- Covers the openings at one end of a welding robot's hollow lower arm, through which fitters reach joint screws and cables.
- Datum: the joint's axis; x runs along the arm towards its middle.
- Openings: a round one of 45 mm radius on the axis, and a hand hole from x 62 to 190, 66 mm wide.
- M3 threads at (−49.5, 0), (50, ±42) and (198, ±42).
- The flat round them is 54.2 mm in radius about the axis, runs on 54.2 mm to each side, and ends at x 213.
- The arm swings past fixtures at up to 210°/s, so nothing may catch.
- Spatter outside; only cables inside, no pressure.
- Each robot has one at either end: 400 a year.

One plate over both openings saves a joint and a second set of screws. Its outline follows the flat: a 54 mm radius round the joint, straight sides, and 14 mm corners at x 212. It stays just inside the flat, so no edge overhangs where a fixture could catch it.

I use 3 mm 5052 aluminium. Countersunk M3 heads need 1.7 mm of depth and lie flush. The sheet is stiff enough to span the 90 mm opening without ribs, and there is no pressure behind it. A plastic cover would be lighter, but spatter would mark it, and it would need a mould.

The single screw at x −49.5 sits in the middle of the 9 mm ring between opening and rim. The plate is laser-cut, countersunk, tumbled and powder coated.

The model, in FreeCAD:

```python
"""Arm cover."""

import math
import FreeCAD as App
import Part
from FreeCAD import Vector

PANEL_R = 54
PANEL_L = 212
COVER_T = 3
CLEARANCE = {3: 3.4, 4: 4.5, 5: 5.5, 6: 6.6, 8: 9, 10: 11, 14: 15.5, 16: 18}


def polar(r, angle, centre=(0, 0)):
    return Vector(centre[0] + r * math.cos(math.radians(angle)), centre[1] + r * math.sin(math.radians(angle)), 0)


def grid(xs, ys):
    return [(x, y) for x in xs for y in ys]


def countersunk(z, points, m, depth):
    r, top = CLEARANCE[m] / 2, 2.24 * m / 2
    sink = top - r
    tools = []
    for x, y in points:
        shank = Part.makeCylinder(r, depth - sink, Vector(x, y, z - depth))
        head = Part.makeCone(r, top, sink, Vector(x, y, z - sink))
        tools.append(shank.fuse(head))
    return tools


def arc(r, start, end, centre):
    return Part.Arc(polar(r, start, centre), polar(r, (start + end) / 2, centre), polar(r, end, centre)).toShape()


def panel_outline():
    x, y = PANEL_L - 14, PANEL_R - 14
    return Part.Face(Part.Wire([
        Part.LineSegment(Vector(0, -PANEL_R, 0), Vector(x, -PANEL_R, 0)).toShape(),
        arc(14, -90, 0, (x, -y)),
        Part.LineSegment(Vector(PANEL_L, -y, 0), Vector(PANEL_L, y, 0)).toShape(),
        arc(14, 0, 90, (x, y)),
        Part.LineSegment(Vector(x, PANEL_R, 0), Vector(0, PANEL_R, 0)).toShape(),
        arc(PANEL_R, 90, 270, (0, 0)),
    ]))


PANEL_SCREWS = [(-49.5, 0), *grid((50, PANEL_L - 14), (-42, 42))]
PANEL_HOLES = countersunk(COVER_T, PANEL_SCREWS, 3, COVER_T)

cover = panel_outline().extrude(Vector(0, 0, COVER_T))
cover = cover.cut(PANEL_HOLES)

result = cover
Part.show(result)
```
